- One of two like side plates of a log grapple's jaw, curving round a bunch of logs about 320 mm across.
- Datum: the pivot, a 25 mm pin; x points away from the logs and z up, with the jaw nearly hanging.
- A stub welded in at (14, −71) takes the timing link's pull, up to 13.3 kN, acting 32 mm inward of the middle of this plate's thickness. A separate stiffener covers pivot and stub.
- A cross plate, 52 × 5 mm in section, is welded on at (100, −131), sloping at 301°.
- The tip plate is welded on at (92, −411), its nose pointing at 234°.
- Tip load: up to 2 kN per plate, square to the line from the pivot.
- Rubs on bark, soil and stones.
- 600 a year.

Abrasion and the sideways pull at the stub both call for strong plate, so the tine is laser-cut from 8 mm wear steel of 450 HB.

Its inner edge is hollow, with radii of 170 and 200 mm, and so follows a bunch of 160 mm radius. The back edge is hollow beside the pivot and convex from there down, and the tine grows slimmer toward the tip. Two thirds of the way to the tip it is about 48 mm deep. There 2 kN acts with a lever of 150 mm: 300 N m over 8 × 48² / 6 mm³, or about 100 MPa.

Round the 25 mm pivot hole there is 11.5 mm of plate, and nearly 14 mm round the stub's hole. That hole is 30.3 mm, a slip fit for a 30 mm stub before welding. The pivot hole is reamed through the finished jaw, so that both tines line up. The outline works on either side of the jaw, so one cut shape serves both.

The part in CadQuery (millimetres):

```python
"""Outer jaw tine, drawn flat: y here is the brief's z, and z runs through the plate's thickness."""

import math
import cadquery as cq

THICK = 8
SLIP = 0.3  # the stub in its laser-cut hole, before welding
STUB = (14, -71)
OUTER_PIN_D = 25  # it also takes the cylinder's push, midway between the tines
OUTER_TINE = [(0, 0, 24), (*STUB, 29), (-48, -270, -170), (-75, -285, -200), (89, -409, 3), (95, -413, 3),
              (19, -286, 146), (-49, -249, 222), (109, 18, -86)]
STUB_D = 30


def tangent_outline(arcs):
    """The closed outline of arcs (x, y, radius) that are taken anticlockwise and joined by tangents."""
    pairs = list(zip(arcs, arcs[1:] + arcs[:1]))
    headings = [math.atan2(b[1] - a[1], b[0] - a[0]) - math.asin((b[2] - a[2]) / math.dist(a[:2], b[:2])) for a, b in pairs]

    def touch(arc, heading):
        return arc[0] + arc[2] * math.sin(heading), arc[1] - arc[2] * math.cos(heading)

    wire = cq.Workplane("XY").moveTo(*touch(arcs[0], headings[0]))
    for (_, following), into, out in zip(pairs, headings, headings[1:] + headings[:1]):
        wire = wire.lineTo(*touch(following, into)).tangentArcPoint(touch(following, out), relative=False)
    return wire.close()


outline = OUTER_TINE

plate = (
    tangent_outline(outline)
    .extrude(THICK)
    .faces(">Z")
    .workplane(origin=(0, 0, THICK))
    .hole(OUTER_PIN_D)
    .pushPoints([STUB])
    .hole(STUB_D + SLIP)
)

result = plate
```
